The base carries a small relay's magnet and contact plates, keeps 8 mm of insulation between them, and passes a 50 N push from the cover to the board at -40 to +70 °C; 2,000,000 are needed a year. From the cover's rim and the body's centre, the cover's inside is 26.9 x 10.3 mm, closing 0.5° a side; it lands at heights 3.8 (coil end) and 8.9 mm, its cross rib hangs at x 3.2 to 4.4 down to 16.6, and the board lies at -0.3. The yoke, 7.7 x 1.2 mm, stands at x -3.0 to -1.8 with its foot's underside at 2.7, plates 8.5 x 0.5 mm stand at x 5.2, 8.7 and 12.2 from height 1.9, a card slides along x with a 1.9 x 1.1 mm stem at 14.7 and, between armature and barrier, a 7.7 mm wide shield from 10.9 to 20.4, and 1.0 x 0.5 mm pins pass 3.75 mm off centre, on both sides at x -11.3 and under the plates at y -3.75, 3.75 and -3.75 in turn, where resin seals them. Round the coil pins the bobbin's 2.3 mm long bosses reach down to 3.0, and the coil's posts stand at x -12.7. A 2.6 mm wide hinge spring lies behind the yoke, out to x -1.4 and down to 6.8, and a 7.2 mm wide blade laps the middle plate's coil side from 4.8 to 6.8.

Insulation, a mains contact and many slots in one piece call for an injection moulding in flame-retardant PBT with 30% glass. Wells and slots open upward along the pull; only the card's window needs a slide.

The barrier rises to 21.5 mm, so the cover's rib overlaps it by 4.9 mm and air at the top has to go up, over and down. It is 0.8 mm thick at the top and thickens downward with the draft. Its window is 2.3 x 1.7 mm, which lets the card pass without rubbing. The window lies below the rib, and straight through it the armature would be under 5 mm from the nearest contact plate. The card's shield closes that way: air has to go 1.5 mm out to the shield's edge, 4.0 round it and back to the window, 0.9 through the barrier and 2.3 to the plate, 8.7 mm in all. The barrier therefore keeps the 8 mm only together with that shield.

The plates' slots are 8.55 mm wide with a 0.15 mm lead-in, and the yoke's grooves 7.75 mm. A cross rib stops the yoke's foot at 2.7 mm. In the underside of the 0.9 mm floor, funnels round the pins fill with resin. Four stand-offs with 1.1 mm tips carry the push: 50/(4 x 0.95) = 13 MPa. The gate sits under the barrier, where resin covers its vestige.

The model, in CadQuery:

```python
"""Base."""

import cadquery as cq
from math import radians, tan

PIN_W = 1.0
PIN_T = 0.5
PIN_ROW = 3.75
PITCH = 3.5
COIL_TO_COM = 20
COM_X = 8.7
NC_X, NO_X, COIL_PIN_X = COM_X - PITCH, COM_X + PITCH, COM_X - COIL_TO_COM
PINS = [(COIL_PIN_X, -PIN_ROW), (COIL_PIN_X, PIN_ROW), (NC_X, -PIN_ROW), (COM_X, PIN_ROW), (NO_X, -PIN_ROW)]
STANDOFF_D, STANDOFF_H, STANDOFFS = 1.2, 0.3, [(x, y) for x in (-9, 10.5) for y in (-4.2, 4.2)]  # flux and gas escape under the rim
LENGTH = 29
WIDTH = 12.4
DRAFT = 0.5
SKIN = 1.05
WALL, RIM_Z, BLOCK_Z, DIP_Z, DIP_W = 0.8, 3.8, 8.9, 6.3, 3.4
POCKET_X, POCKET_Z, BARRIER_X, BARRIER_Z = -3.8, 21, 3, 21.5
PLAY, PIN_PLAY, LEAD_IN = 0.05, 0.1, 0.15  # a side; but across the grooves for yoke and plates, PLAY is the whole play
BARB = 0.15
FLOOR_Z = 1
FLOOR_TOP = 1.9
SEAT_Z, CHEEK_Y, PARTITION_Z, RIB_T, END_WALL_Z = 10.8, 3.4, 4.6, 1, 2.8
CONE_DEPTH, CONE_ANGLE = 0.3, 20  # sealant pockets round the pins, and the coil pins' lead-in
VESTIGE_X, VESTIGE_D, VESTIGE_H = BARRIER_X - WALL / 2, 1.2, 0.5  # the most that the gate leaves under the barrier; the sealant covers it
IRON = 1.2
COIL_X = -8.2
HINGE_X = -1.8
BOBBIN_Z = 3.9
WRAP_X = -12.7
YOKE_W = 8
WINDOW_W = 3
SPRING_T = 0.2
SPRING_FOOT = 6.8
PAD_H = 0.22
CARD_Z = 14.7
STEM_W = 1.9
STEM_T = 1.1
STEM_PLAY = (0.2, 0.3)
PLATE_W = 8.5
CORNER_R = 0.3
LAP_W, LAP = 7.2, 2  # the blade's lap on the terminal
SLOPE = tan(radians(DRAFT))
YOKE_X, SEAT_W = HINGE_X - IRON, YOKE_W - 2 * BARB
BOSS_L = 2 * (COIL_PIN_X - WRAP_X) - PIN_T
SPRING_X = HINGE_X + PAD_H


def both_sides(half):
    """An outline from its right half, listed from the bottom up."""
    return half + [(-x, y) for x, y in reversed(half)]


def drafted(x0, x1, width, z0, z1, y=0, draft=DRAFT):
    """A block that has these sizes at z0 and narrows toward z1."""
    return (
        cq.Workplane("XY", origin=((x0 + x1) / 2, y, z0))
        .rect(x1 - x0, width)
        .extrude(z1 - z0, taper=draft)
    )


def room(z, less=0):
    """Half length and half width inside the cover at that height."""
    return LENGTH / 2 - SKIN - z * SLOPE - less, WIDTH / 2 - SKIN - z * SLOPE - less


def about_pin(x, y, z0, z1, more=0, draft=0):
    """A pin's section, larger by so much a side."""
    along, across = (PIN_W, PIN_T) if x == COIL_PIN_X else (PIN_T, PIN_W)
    return drafted(x - along / 2 - more, x + along / 2 + more, across + 2 * more, z0, z1, y, draft)


def pin_cone(x, y, mouth=FLOOR_Z, way=1):
    """A funnel in the floor round a pin."""
    return about_pin(x, y, mouth, mouth + way * CONE_DEPTH, PIN_PLAY + CONE_DEPTH * tan(radians(CONE_ANGLE)), CONE_ANGLE)


def pin_opening(x, y):
    """The conical pocket under the floor and the pin's way through it."""
    return pin_cone(x, y).union(about_pin(x, y, FLOOR_Z, FLOOR_TOP, PIN_PLAY))


def standoffs():
    foot = cq.Solid.makeCone(STANDOFF_D / 2 - PLAY, STANDOFF_D / 2, STANDOFF_H + FLOOR_Z)
    return (
        cq.Workplane("XY", origin=(0, 0, -STANDOFF_H))
        .pushPoints(STANDOFFS)
        .eachpoint(lambda loc: foot.moved(loc), True)
    )


def vestige():
    pip = cq.Solid.makeCone(VESTIGE_D / 2, VESTIGE_D / 2 + PLAY, VESTIGE_H)
    return cq.Workplane(obj=pip).translate((VESTIGE_X, 0, FLOOR_Z - VESTIGE_H))


def groove(x0, x1, width, bottom, top):
    """A seat without draft, with a lead-in at its mouth."""
    half = (x1 - x0) / 2
    return (
        cq.Workplane("XZ", origin=(x0 + half, 0, 0))
        .polyline(both_sides([(half, bottom), (half, top - 2 * LEAD_IN), (half + LEAD_IN, top), (half + LEAD_IN, top + LAP)]))
        .close()
        .extrude(width / 2, both=True)
    )


x, y = room(FLOOR_Z, PLAY)
base = drafted(-x, x, 2 * y, FLOOR_Z, BARRIER_Z)
# steps: coil end, pocket, barrier, contact block with its dip
base = (
    base.cut(drafted(-LENGTH, POCKET_X, LENGTH, BARRIER_Z, RIM_Z))
    .cut(drafted(-LENGTH, BARRIER_X - WALL, LENGTH, BARRIER_Z, POCKET_Z))
    .cut(drafted(BARRIER_X, LENGTH, LENGTH, BARRIER_Z, BLOCK_Z))
    .cut(drafted(COM_X - DIP_W / 2, COM_X + DIP_W / 2, LENGTH, BLOCK_Z, DIP_Z))
)
# wells for the yoke's foot, the pocket and the contact set
x, y = room(RIM_Z, PLAY + WALL)
base = base.cut(drafted(-x, POCKET_X - WALL / 2, 2 * y, RIM_Z, FLOOR_TOP))
base = base.cut(drafted(-LENGTH, COIL_PIN_X, 2 * y - PLAY, RIM_Z, END_WALL_Z))
for row in -PIN_ROW, PIN_ROW:  # the coil's posts pass through notches in the low end wall
    base = base.cut(drafted(-LENGTH, COIL_PIN_X, 2 * (y - PIN_ROW) - PLAY, RIM_Z, FLOOR_TOP, row))
# the bobbin's bosses fill notches in the rim, where a skin beside them would be too thin to mould
base = (
    base.cut(drafted(-x, COIL_PIN_X + BOSS_L / 2 + PIN_PLAY, WIDTH, RIM_Z, END_WALL_Z))
    .cut(drafted(COIL_X, BARRIER_X - WALL, 2 * room(BARRIER_Z, PLAY + WALL)[1], BARRIER_Z, FLOOR_TOP))
    .cut(drafted(BARRIER_X + WALL / 4, room(BLOCK_Z, PLAY + WALL)[0], 2 * CHEEK_Y, BLOCK_Z, FLOOR_TOP))
)
# grooves for the yoke, a cross wall that clears the hinge spring, and a rib that the yoke's foot lands on
behind = SPRING_X + SPRING_T + LEAD_IN
base = (
    base.union(drafted(POCKET_X, behind + WALL, YOKE_W + WALL, FLOOR_TOP, SEAT_Z))
    .cut(drafted(COIL_X, HINGE_X, 2 * CHEEK_Y, SEAT_Z, FLOOR_TOP))
    .cut(groove(YOKE_X, HINGE_X, SEAT_W + PLAY, BOBBIN_Z - IRON, SEAT_Z))
    .cut(groove(YOKE_X, behind, WINDOW_W, SPRING_FOOT - CORNER_R, SEAT_Z))
    .union(drafted(POCKET_X - RIB_T, POCKET_X + PLAY, YOKE_W + WALL, FLOOR_TOP, BOBBIN_Z - IRON))
)
# rails under the card's shield and stem, and its way through the barrier
base = (
    base.union(drafted(HINGE_X + WALL, BARRIER_X, RIB_T, FLOOR_TOP, SEAT_Z))
    .union(drafted(BARRIER_X - WALL, NC_X - WALL, RIB_T, FLOOR_TOP, CARD_Z - STEM_T / 2 - STEM_PLAY[1]))
    .cut(
        cq.Workplane("XY", origin=(BARRIER_X - WALL / 2, 0, CARD_Z))
        .box(2 * WALL, STEM_W + 2 * STEM_PLAY[0], STEM_T + 2 * STEM_PLAY[1])
    )
)
# grooves for the three terminals, room for the blade's lap, partitions
for x, top in (NC_X, BLOCK_Z), (COM_X, DIP_Z), (NO_X, BLOCK_Z):
    base = base.cut(groove(x - PIN_T / 2, x + PIN_T / 2, PLATE_W + PLAY, FLOOR_TOP, top))
base = base.cut(drafted(COM_X - PITCH / 2 + RIB_T / 2, COM_X, LAP_W + 2 * LEAD_IN, DIP_Z, PARTITION_Z))
for x in COM_X - PITCH / 2, COM_X + PITCH / 2:
    base = base.union(drafted(x - RIB_T / 2, x + RIB_T / 2, 2 * CHEEK_Y + WALL, FLOOR_TOP, PARTITION_Z))
for pin in PINS:
    base = base.cut(pin_opening(*pin))
for pin in PINS[:2]:
    base = base.cut(pin_cone(*pin, FLOOR_TOP, -1))
base = base.union(standoffs()).union(vestige())

result = base
```
